The last gear of a small train tilts an inspection camera's head. It meshes with a 28-tooth gear of module 0.8, 24 mm away. It sits on a 9 mm shaft end that is 5.4 mm long, over a bought tolerance ring for a 10 mm bore, 5 mm wide, which must slip at 0.7 N m when somebody knocks the head. The sealed room around it allows a radius of 15 mm, and 6.2 mm from the gear's inner face to the cover. Normal torque is 0.45 N m at 40 degrees a second, through half a turn, with a little grease. 200 are needed a year.

The tooth count follows from the distance: 2 x 24 / 0.8 - 28 = 32 teeth, 27.2 mm over the tips, which fits the room with 1.4 mm to spare.

The highest load is the slip torque. It gives 0.7 / 0.0128 = 55 N at the teeth, about 34 MPa at the root with a 5.4 mm face. Free-cutting brass carries that, needs no hardening and runs well with little grease. I turn the blank from C360 bar, ream it and hob it.

The bore is a plain reamed 10 mm with no key or screw, because the tolerance ring has to slip in it at a steady torque. A sharp edge can catch and scrape the ring as the gear is pushed over it, so the bore has a lead-in of 0.4 mm x 45 degrees at the inner face, 10.8 mm wide at its mouth, and that face goes on first. Behind it 5 mm of full bore remain, as much as the ring is wide. Between bore and tooth root there are 6.8 mm of brass, so the ring's pressure doesn't spread the teeth. The face is as long as the shaft end and leaves 0.8 mm to the cover.

The part in build123d (millimetres):

```python
"""Tilt gear."""

from math import acos, cos, pi, radians, sin, tan
from build123d import *

SIDES = (-1, 1)
X, Y, Z = Vector(1, 0, 0), Vector(0, 1, 0), Vector(0, 0, 1)
TILT_CLUTCH = (9, 10, 5)
FINE_MODULE = 0.8
TILT_TEETH = 32
FINE_W = 5.4
FINE_BACKLASH = 0.024
BORE_LEAD = 0.4


def outline(*corners):
    """A polygon; a third number rounds that corner."""
    with BuildSketch() as sketch:
        with BuildLine():
            Polyline(*[c[:2] for c in corners], close=True)
        make_face()
        for c in corners:
            if len(c) > 2:
                fillet(sketch.vertices().sort_by_distance((c[0], c[1], 0))[0], c[2])
    face = sketch.sketch.face()
    return face if face.normal_at().Z > 0 else -face


def along_z(sketch, z0, z1, mode=Mode.ADD):
    """Extrudes a sketch in (x, y)."""
    extrude(Plane.XY.offset(z0) * sketch, z1 - z0, dir=Z, mode=mode)


def turn(section, axis=Axis.Z, mode=Mode.ADD):
    """Revolves a half section in (radius, place along the axis)."""
    way = axis.direction
    start = X if way != X else Y
    revolve(Plane(axis.position, x_dir=start, z_dir=start.cross(way)) * section, axis, mode=mode)


def steps(*lengths, bore=0, edge=0.3):
    """The half section of a shaft or sleeve from (diameter, from, to), with chamfered ends; a gap between two lengths is a cone."""
    (d0, start, _), (d1, _, end) = lengths[0], lengths[-1]
    skin = dict.fromkeys([(d / 2, z) for d, a, b in lengths for z in (a, b)][1:-1])
    return outline((bore / 2, start), (d0 / 2 - edge, start), (d0 / 2, start + edge), *skin, (d1 / 2, end - edge), (d1 / 2 - edge, end), (bore / 2, end))


def flank(module, teeth, backlash):
    """Radii from root to tip, each with half the tooth's angle there; 20 degree involute."""
    pitch_r = module * teeth / 2
    base_r, root_r, tip_r = pitch_r * cos(radians(20)), pitch_r - 1.25 * module, pitch_r + module
    involute = lambda r: tan(a := acos(min(base_r / r, 1))) - a
    low = max(base_r, root_r)
    return [(r, (pi * module / 2 - backlash) / (2 * pitch_r) + involute(pitch_r) - involute(r)) for r in (root_r, low, (low + tip_r) / 2, tip_r)]


def spur(module, teeth, backlash):
    """A gear's outline, with a tooth on +x."""
    root, low, middle, tip = flank(module, teeth, backlash)
    at = lambda point, s, k: Vector(point[0] * cos(2 * pi * k / teeth + s * point[1]), point[0] * sin(2 * pi * k / teeth + s * point[1]))
    edges = []
    for k in range(teeth):
        for s in SIDES:
            edges.append(Edge.make_three_point_arc(at(low, s, k), at(middle, s, k), at(tip, s, k)))
            if low[0] > root[0]:
                edges.append(Edge.make_line(at(root, s, k), at(low, s, k)))
        edges.append(Edge.make_three_point_arc(at(tip, -1, k), at(tip, 0, k), at(tip, 1, k)))
        edges.append(Edge.make_three_point_arc(at(root, 1, k), at(root, 0, k + 0.5), at(root, -1, k + 1)))
    return Face(Wire(edges))


def tip_d(module, teeth):
    return module * (teeth + 2)


def fine_blank(teeth, bore):
    with BuildPart() as blank:
        turn(steps((tip_d(FINE_MODULE, teeth), 0, FINE_W), bore=bore, edge=0.2))
    return blank.part


teeth = TILT_TEETH
bore = TILT_CLUTCH[1]

with BuildPart() as gear:
    add(fine_blank(teeth, bore))
    along_z(spur(FINE_MODULE, teeth, FINE_BACKLASH), 0, FINE_W, Mode.INTERSECT)
    mouth_r = bore / 2 + BORE_LEAD
    turn(outline((0, 0), (mouth_r, 0), (0, mouth_r)), mode=Mode.SUBTRACT)  # a 45 degree lead-in at the inner face, for the tolerance ring

result = gear.part
```
